One person pumps a jack with this lever, pulling at right angles to it with up to 800 N at a point at least 840 mm from the pivot. Its lower end stands in a socket of 35 mm bore and 78 mm depth, whose floor is 86 mm from the pivot, and a 5 mm spring pin crosses it 14 mm above that floor. If the jack is overloaded, a shear bolt elsewhere breaks at about 1,200 N of hand force, and the lever must still be straight afterwards; weight counts, it lives outdoors, and 3,000 a year are wanted.

A tube gives the bending strength for little weight: 33.3 × 2.1 mm comes to about 1.25 kg, where a solid bar of that diameter would weigh over 5 kg. The diameter drops into the 35 mm bore and suits a hand.

At 772 mm long, its end is 858 mm from the pivot and 694 mm beyond the socket. The overload sets the steel: 1,200 N × 694 mm / 1,515 mm³ = 550 MPa at the socket's mouth. Structural tube would already bend at 800 N, with 366 MPa. I use 42CrMo4 tube bought hardened and tempered, with a yield of 750 MPa, so no heat treatment follows.

The tube is sawn to length, and its upper end gets a 0.5 mm chamfer for the hand. A 7 mm cross hole takes the spring pin, deep in the socket where bending is small. The pin lies in the plane of the pull, and the tube, with 1.7 mm of play in the bore, rocks until one side of the hole has risen by 33.3 × 1.7 / 78 = 0.7 mm. A 5.5 mm hole would leave only 0.25 mm free, and the pull would then bend or shear the pin; 7 mm leaves 1 mm. Paint keeps off rust.

CAD program (CadQuery, mm):

```python
"""Handle, along z from its lower end; HANDLE_SEAT and HANDLE_PIN_Z are measured from the pivot."""

import cadquery as cq

HANDLE_D = 25.4 * 21 / 16
HANDLE_WALL = 2.1
HANDLE_L = 772
HANDLE_SEAT = 86
HANDLE_CHAMFER = 0.5
HANDLE_PIN_HOLE = 7  # clears the 5 mm pin when the tube rocks in its socket
HANDLE_PIN_Z = 100

pin_hole = (
    cq.Workplane("YZ", origin=(0, 0, HANDLE_PIN_Z - HANDLE_SEAT))
    .circle(HANDLE_PIN_HOLE / 2)
    .extrude(HANDLE_D, both=True)
)

handle = (
    cq.Workplane("XY")
    .circle(HANDLE_D / 2)
    .circle(HANDLE_D / 2 - HANDLE_WALL)
    .extrude(HANDLE_L)
    .faces(">Z")
    .edges()
    .chamfer(HANDLE_CHAMFER)
    .cut(pin_hole)
)

result = handle
```
